At a robot's elbow, twelve M12 cap screws clamp a ductile-iron arm to a reducer and pass a peak of 3,060 N m by friction. They stand in three groups of four on a radius of 56 mm about the joint's axis, at ±11° and ±33° from each group's centreline. Design what goes under the heads of one group, to keep them from bedding into the iron. The heads are 18 mm across and the arm's holes 13.5 mm; each group has a flat milled seat, 26 mm wide, that follows the same arc and ends in half-rounds about the outer screws. At a friction of 0.15 each screw must clamp with 30 kN. The joint is open to workshop air. Yearly need: 600.

Directly under an 18 mm head, 30 kN on the ring outside a 13.5 mm hole gives about 270 MPa on the iron. Ductile iron bears that, but it can bed in and cost clamp force as the joint's load reverses, so I spread it.

Through 3 mm of steel it widens at about 45° to 24 mm, which brings the pressure down to about 100 MPa. Neighbouring screws are only 2 × 56 × sin 11° = 21.4 mm apart, so four loose 24 mm washers would overlap. One curved plate does the job of all four and can't turn with a screw.

The plate is therefore an arc-shaped slot, 24 mm wide on the 56 mm radius, with four 13.5 mm holes. It has 1 mm to spare on each side of its seat. S355 sheet is strong enough under the heads. Laser cutting needs no tool for this outline. The edges are tumbled, and a zinc coat protects the plate.

The model, in CadQuery:

```python
"""Washer plate."""

import math
import cadquery as cq

CLEARANCE = {3: 3.4, 4: 4.5, 5: 5.5, 6: 6.6, 8: 9, 10: 11, 12: 13.5, 16: 17.5}
WASHER_T = 3
J3_SCREW_R, J3_SCREW_TURNS = 56, (-33, -11, 11, 33)


def polar(radius, angle, centre=(0, 0)):
    return centre[0] + radius * math.cos(math.radians(angle)), centre[1] + radius * math.sin(math.radians(angle))


def washer_outline(width, turn=0):
    first, last = turn + J3_SCREW_TURNS[0], turn + J3_SCREW_TURNS[-1]
    middle = (first + last) / 2
    inner, outer = J3_SCREW_R - width / 2, J3_SCREW_R + width / 2
    return (
        cq.Workplane("XY")
        .moveTo(*polar(inner, first))
        .threePointArc(polar(width / 2, first - 90, polar(J3_SCREW_R, first)), polar(outer, first))
        .threePointArc(polar(outer, middle), polar(outer, last))
        .threePointArc(polar(width / 2, last + 90, polar(J3_SCREW_R, last)), polar(inner, last))
        .threePointArc(polar(inner, middle), polar(inner, first))
        .close()
    )


sketch = washer_outline(24)
thickness = WASHER_T
windows = (
    cq.Workplane("XY")
    .pushPoints([polar(J3_SCREW_R, a) for a in J3_SCREW_TURNS])
    .circle(CLEARANCE[12] / 2)
    .extrude(thickness)
)

result = sketch.extrude(thickness).cut(windows)
```
